The robot's emergency stop is a loose box on a cord. When it isn't on the work table it rests on the back of the robot's column, and must work there too.

- Box: 68 x 68 mm, 56 mm high, corners rounded 5 mm, button on top. It lifts out upward with one hand.
- Its cord gland, 20 mm across, leaves the side away from the column, 17 mm above the box's underside.
- Column: flat face, 3 mm wall, four M3 threads 30 mm apart sideways, at 14 and 50 mm below the box's underside.
- Another tube slides behind that wall: screw tips may stand no more than 0.8 mm inside.
- Load: a hard press on the button, 100 N downward.
- Five a year, indoors.

The holder is an open tray on a back plate. One printed piece in PA12 gives both, with the rib, and needs no tool for five a year.

The tray is 69 mm square inside, 0.5 mm of play a side, so the box drops in and lifts out freely. Its walls are 20 mm high: enough to keep the box upright, with 36 mm left to grasp. A 26 mm slot, open at the top, lets the gland pass.

The back plate runs 58 mm below the tray's floor to reach the four screws. A press of 100 N acts 38.5 mm from the column. About the plate's lower edge, the upper screws hold 100 x 38.5 / 44 = 88 N, or 44 N each. A triangular rib, 4 mm thick, carries the floor's bending down into the plate.

The plate is 4 mm thick. With a 0.5 mm washer, an M3 x 8 screw then ends 0.5 mm beyond the wall's inner face.

The part in OpenSCAD (millimetres):

```openscad
// Stop holder.

$fn = 96;
eps = 0.01;

CLEAR_M3 = 3.4;
STOP_BOX = 68;
HOLDER_WALL = 4;
HOLDER_PLAY = 0.5;
HOLDER_H = 20;
HOLDER_SCREWS = [for (s = [-1, 1], z = [-50, -14]) [s * 15, z]];

STOP_Y = HOLDER_WALL + HOLDER_PLAY + STOP_BOX / 2;  // from the column's back

wall = HOLDER_WALL;
room = STOP_BOX + 2 * HOLDER_PLAY;
x = HOLDER_SCREWS[2][0];
low = HOLDER_SCREWS[2][1];

module span(u0, u1, v0, v1, radius) {
    translate([u0 + radius, v0 + radius])
        offset(r = radius)
            square([u1 - u0 - 2 * radius, v1 - v0 - 2 * radius]);
}

module rounded_square(width, radius) {
    span(-width / 2, width / 2, -width / 2, width / 2, radius);
}

// Extrudes a profile drawn in (x, z) along y.
module pull_y(start, end) {
    translate([0, end, 0])
        rotate([90, 0, 0])
            linear_extrude(end - start)
                children();
}

module rib() {
    rotate([90, 0, 90])
        linear_extrude(wall, center = true)
            polygon([
                [wall / 2, -wall / 2],
                [wall / 2, low - 8],
                [wall, low - 8],
                [STOP_BOX, -wall],
                [STOP_BOX, -wall / 2]
            ]);
}

difference() {
    union() {
        pull_y(0, wall)
            span(-x - 8, x + 8, low - 8, HOLDER_H, 6);
        translate([0, STOP_Y, -wall])
            linear_extrude(HOLDER_H + wall)
                rounded_square(room + 2 * wall, 5 + wall);
        rib();
    }

    translate([0, STOP_Y, 0])
        linear_extrude(HOLDER_H + eps)
            rounded_square(room, 5);

    pull_y(STOP_Y, STOP_Y + room)
        span(-13, 13, 3, HOLDER_H + 10, 6);

    for (p = HOLDER_SCREWS)
        translate([p[0], -eps, p[1]])
            rotate([-90, 0, 0])
                cylinder(d = CLEAR_M3, h = wall + 2 * eps);
}
```
